Under the nose of a robot mower a moulded plate closes the opening through which the steering is fitted, and the joint must keep out hosing and wet grass to IP66. The opening is 64 x 92 mm with 6 mm corners. A lip on the plate enters it with 0.2 mm of play all round. Six solid pads hold the faces 1.6 mm apart; they leave at least 7.4 mm beside the long edges and 6.7 mm at the two nearest corners. The plate may come off for service. One per mower makes 30,000 a year.

The faces are moulded, so they are never quite flat, and the seal must follow them without pressing the plate out of shape. Soft closed-cell EPDM foam does that, and its closed cells don't draw water. A flat ring needs only a cutting die, with no mould of its own.

The sheet is 2.5 mm thick. In the 1.6 mm gap it is squeezed by 36%, enough to take up waviness; as the pads fix the gap, the screws can't crush it.

The inner edge is the opening's own outline, 64 x 92, so the plate's lip centres the ring while the plate is offered up. The band is 5.5 mm wide all round, which leaves over 1 mm to the nearest pads: none of the foam can creep onto a pad and hold the joint open.

The model, in OpenSCAD:

```openscad
// Steering gasket.

$fn = 96;

WALL = 3;
GASKET = 2.5;
SQUEEZED = 1.6;
GASKET_W = 5.5;
FLOOR_Z = 116;
PLATE_Z = FLOOR_Z - SQUEEZED - WALL;
STEER_OPENING = [-32, 32, -60, 32, 6];  // x0, x1, y0, y1, corner radius

// A rounded rectangle [x0, x1, y0, y1, r], moved in by inset.
module outline(plan, inset = 0) {
    r = plan[4];
    offset(r = r - inset)
        translate([plan[0] + r, plan[2] + r])
            square([plan[1] - plan[0] - 2 * r, plan[3] - plan[2] - 2 * r]);
}

module ring(plan, z, inset = 0) {
    translate([0, 0, z - (GASKET - SQUEEZED) / 2])
        linear_extrude(GASKET)
            difference() {
                outline(plan, inset - GASKET_W);
                outline(plan, inset);
            }
}

ring(STEER_OPENING, PLATE_Z + WALL);
```
